On top of a toy quadcopter's foam body sits a sensor head, and this piece is its base: it aims four infrared lamps outward and also holds the foam down on the frame. With z = 0 at the floor, the foam collar stands free to z = 50.8 with a bore of 18.6 mm radius and must be squeezed 0.3 mm, down to z = 50.5, against frame seats at (9, 9) and (-9, -9), z = 25.7, reached only from below; a sensor board 22 mm square, its two corners over the frame seats cut away where x and y are both more than 4.5 mm from the centre, hangs with its top at z = 54.3, and a clear dome of 20.2 mm foot radius stands at z = 51.4, its two bosses at (9, -9) and (-9, 9) ending at z = 55 and its two locating pegs, up to 1.4 mm across, over the frame seats reaching down to z = 53. The lamps are 3.0 mm across with 3.8 mm flanges, enter from inside and look along x and y at z = 58, and 200,000 of the piece are needed a year.

The head has to pull on the frame through 25 mm of soft foam, so two posts run down from the top ring to the frame's seats and take screws from below. Gussets 0.7 mm thick carry their pull out to the flange. The flange reaches 20.6 mm radius and bears on a foam ring 2 mm wide. A 1.2 mm spigot centres it in the collar.

I mould it in PP with thin walls, since it rides high on the aircraft. Four barrels 5.8 mm across stand on the ring. Each is bored 2.96 mm, so the lamp is a light push fit, and its flange stops against the inner end. The mouth opens to 3.8 mm inside a sunk bezel of 4.6 mm. The bores lie across the mould's pull, so each has its own side core.

A tongue under every barrel closes the notch that the dome needs to pass over it. Holes down the tops of the two posts take the dome's pegs, and two lugs between them pass the screws that hold board and dome.

CAD program (FreeCAD, mm):

```python
"""Sensor carrier."""

import math
import FreeCAD as App
import Part
from FreeCAD import Vector

PP_WALL = 0.7
DRAFT = 0.6
COLLAR_TOP = 50.5
COLLAR_BORE_R = 18.6
DECK_Z = 25.0
DECK_TOP = DECK_Z + PP_WALL
BOSS_D, PILOT_D, PILOT_DEEP, SCREW_CLEAR = 2.8, 1.1, 5.0, 1.6
LUG_D = 4.8
DOME_BALL_R, DOME_TOP = 21.3, 66.0
DOME_CENTRE = DOME_TOP - DOME_BALL_R
FLANGE_R, FLANGE_TOP = 20.6, COLLAR_TOP + 0.9
SKIRT_R = (18.3, 17.0)
CARRIER_TOP, CARRIER_BORE_R, SPIGOT_DEEP, GUSSET_DEEP = 55.0, 14.2, 1.2, 6.0
BARREL_Z, BARREL_D, BARREL_FROM, BARREL_ROOT, BARREL_TO, BARREL_MOUTH = 58.0, 5.8, 14.6, 17.5, 19.6, 3.8
BEZEL_D, BEZEL_DEEP = 4.6, 0.3
POST_R = 12.7
POST_XY = round(POST_R / math.sqrt(2), 1)
CARRIER_POSTS = ((POST_XY, POST_XY), (-POST_XY, -POST_XY))
DOME_SCREWS = ((POST_XY, -POST_XY), (-POST_XY, POST_XY))
PEG_D = 1.5
PEG_HOLE_DEEP = 7.0
SENSOR_TOP = CARRIER_TOP - PP_WALL
EMITTER_D = 3.0
ORIGIN, AXIS_X, AXIS_Z = Vector(0, 0, 0), Vector(1, 0, 0), Vector(0, 0, 1)


def lean(high, angle=DRAFT):
    """How far a drafted wall leans over that height."""
    return high * math.tan(math.radians(angle))


def ball_r(z, radius=DOME_BALL_R):
    """Radius of the dome's ball at that height."""
    return math.sqrt(radius**2 - (z - DOME_CENTRE) ** 2)


def profile(points, y=0):
    """A face through (x, z) points, upright at that y."""
    corners = [Vector(x, y, z) for x, z in points]
    return Part.Face(Part.makePolygon(corners + corners[:1]))


def arch(wide, start, end):
    """An arch round a barrel's axis on +X, its sides reaching down to the carrier's flange."""
    foot = wide / 2 + lean(BARREL_Z - FLANGE_TOP, 1)
    left, right = Vector(start, -wide / 2, BARREL_Z), Vector(start, wide / 2, BARREL_Z)
    sides = Part.makePolygon([left, Vector(start, -foot, FLANGE_TOP), Vector(start, foot, FLANGE_TOP), right])
    crown = Part.Arc(right, Vector(start, 0, BARREL_Z + wide / 2), left).toShape()
    return Part.Face(Part.Wire(sides.Edges + [crown])).extrude(Vector(end - start, 0, 0))


def barrel():
    """One emitter barrel on +X, with the tongue that closes the dome's notch under it."""
    side = profile([(BARREL_FROM, CARRIER_TOP - 0.2), (SKIRT_R[1] - 0.4, CARRIER_TOP - 0.2), (SKIRT_R[0] - 0.4, FLANGE_TOP), (ball_r(FLANGE_TOP) - 0.3, FLANGE_TOP),
                    (ball_r(CARRIER_TOP) - 0.3, CARRIER_TOP), (BARREL_ROOT, CARRIER_TOP + 0.8), (BARREL_ROOT, DOME_TOP), (BARREL_FROM + lean(DOME_TOP - CARRIER_TOP), DOME_TOP)], -BARREL_D)
    one = side.extrude(Vector(0, 2 * BARREL_D, 0)).common(arch(BARREL_D, BARREL_FROM, FLANGE_R))
    tip = Part.makeCylinder(BARREL_D / 2 - 0.05, BARREL_TO - BARREL_ROOT, Vector(BARREL_ROOT, 0, BARREL_Z), AXIS_X)
    return one.fuse(tip).removeSplitter().cut(barrel_bore())


def barrel_bore():
    points = [(BARREL_FROM, 0), (BARREL_TO, 0), (BARREL_TO, BEZEL_D / 2), (BARREL_TO - BEZEL_DEEP, BEZEL_D / 2 - 0.05), (BARREL_TO - BEZEL_DEEP, BARREL_MOUTH / 2), (BARREL_TO - 1, EMITTER_D / 2 - 0.02), (BARREL_FROM, EMITTER_D / 2 - 0.02)]
    half = profile([(x, BARREL_Z + r) for x, r in points])
    return half.revolve(Vector(0, 0, BARREL_Z), AXIS_X, 360)


def make_carrier():
    """Its flange holds the saucer down by a ring 2 mm wide."""
    spigot, spigot_r = COLLAR_TOP - SPIGOT_DEEP, COLLAR_BORE_R - 0.1
    skirt_foot, skirt_top = (SKIRT_R[0] - PP_WALL - 0.05, FLANGE_TOP - 0.3), (SKIRT_R[1] - PP_WALL + 0.2, SENSOR_TOP)
    outside = profile([(0, CARRIER_TOP), (0, spigot), (spigot_r - 0.25, spigot), (spigot_r, COLLAR_TOP),
                       (FLANGE_R, COLLAR_TOP), (FLANGE_R, FLANGE_TOP - 0.3), (FLANGE_R - 0.3, FLANGE_TOP), (SKIRT_R[0], FLANGE_TOP), (SKIRT_R[1], CARRIER_TOP)])
    inside = profile([(0, CARRIER_TOP), (0, spigot), (spigot_r - PP_WALL, spigot), skirt_foot, skirt_top,
                      (CARRIER_BORE_R, SENSOR_TOP), (CARRIER_BORE_R, CARRIER_TOP)])
    # The hollow's seam lies under a gusset
    hollow = inside.revolve(ORIGIN, AXIS_Z, 360).rotated(ORIGIN, AXIS_Z, 45)
    carrier = outside.revolve(ORIGIN, AXIS_Z, 360).cut(hollow)

    parts = [Part.makeCylinder(LUG_D / 2, CARRIER_TOP - SENSOR_TOP, Vector(x, y, SENSOR_TOP)) for x, y in CARRIER_POSTS + DOME_SCREWS]
    one = barrel()
    parts += [one.rotated(ORIGIN, AXIS_Z, angle) for angle in (0, 90, 180, 270)]

    # Posts that reach through the hub to the frame, and gussets that take their pull to the flange
    gusset = profile([(POST_R, SENSOR_TOP - GUSSET_DEEP), (skirt_foot[0] + 0.3, COLLAR_TOP), (skirt_top[0] + 0.2, SENSOR_TOP), (POST_R, SENSOR_TOP)], -PP_WALL / 2)
    gusset = gusset.extrude(Vector(0, PP_WALL, 0))
    holes = []
    for x, y in CARRIER_POSTS:
        parts.append(gusset.rotated(ORIGIN, AXIS_Z, math.degrees(math.atan2(y, x))))
        parts.append(Part.makeCone(BOSS_D / 2, BOSS_D / 2 + lean(SENSOR_TOP - DECK_TOP), SENSOR_TOP - DECK_TOP, Vector(x, y, DECK_TOP)))
        holes.append(Part.makeCone(PILOT_D / 2 + 0.03, PILOT_D / 2 - 0.03, PILOT_DEEP, Vector(x, y, DECK_TOP)))
        holes.append(Part.makeCone(PEG_D / 2 - 0.1, PEG_D / 2 + 0.03, PEG_HOLE_DEEP, Vector(x, y, CARRIER_TOP - PEG_HOLE_DEEP)))
    for x, y in DOME_SCREWS:
        holes.append(Part.makeCylinder(SCREW_CLEAR / 2, CARRIER_TOP - SENSOR_TOP, Vector(x, y, SENSOR_TOP)))
    return carrier.multiFuse(parts).removeSplitter().cut(holes)


result = make_carrier()
Part.show(result)
```
